A guide robot charges itself by driving up to a dock whose sprung fingers press and rub on two bare contacts. This is one of the two. It carries 8 A at up to 29.2 V, several times a day, in damp and dusty station air.

Put the datum at the middle of the contact's back, with z toward the dock. The back lies in an insulating block, in a round-ended pocket 50.5 x 14.5 and 4 deep. The contact then passes through a round-ended opening of 52 x 16 in the body shell, whose outside is at z = 20; the contact should end flush with it.

Behind the pocket the block is 6 thick, with clearance holes for M4 x 12 screws at x = -16 and 0. At x = 16 an M4 x 8 screw clamps a cable lug 1 thick straight onto the contact's back. 40 a year.

The contact must conduct, resist damp and wear slowly under the fingers. Brass does all three without plating that could rub through, and the free-cutting grade suits small milled pieces.

It is a solid bar 50 x 14 with round ends, 20 high, so it drops into the pocket with 0.25 all round and ends flush with the shell.

All three M4 threads enter from behind, so the face that the fingers rub is plain. They are 10 deep. The fixing screws reach 12 - 6 = 6 into the brass and the lug's screw 8 - 1 = 7, so none bottoms. The front 10 mm stays solid, and wear never opens a thread.

The lug lies directly on the brass, so the current doesn't depend on the fixing screws. The holes are evenly spaced, so the piece fits either way round.

The part in FreeCAD (millimetres):

```python
"""Dock contact."""

import FreeCAD as App
import Part
from FreeCAD import Vector

CONTACT = (50, 14, 20)
CONTACT_SCREWS = 32


def drill(shape, plane, points, d, depth):
    """Round holes from a plane, along its z."""
    axis = plane.Rotation.multVec(Vector(0, 0, 1))
    return shape.cut([Part.makeCylinder(d / 2, depth, plane.multVec(Vector(x, y, 0)), axis) for x, y in points])


CONTACT_THREAD, CONTACT_HOLES = 10, [(k * CONTACT_SCREWS / 2, 0) for k in (-1, 0, 1)]

length, width, height = CONTACT
r = width / 2
x = length / 2 - r
slot = Part.Wire([
    Part.LineSegment(Vector(-x, -r, 0), Vector(x, -r, 0)).toShape(),
    Part.Arc(Vector(x, -r, 0), Vector(x + r, 0, 0), Vector(x, r, 0)).toShape(),
    Part.LineSegment(Vector(x, r, 0), Vector(-x, r, 0)).toShape(),
    Part.Arc(Vector(-x, r, 0), Vector(-x - r, 0, 0), Vector(-x, -r, 0)).toShape(),
])
part = Part.Face(slot).extrude(Vector(0, 0, height))
part = drill(part, App.Placement(), CONTACT_HOLES, 4, CONTACT_THREAD)

result = part
Part.show(result)
```
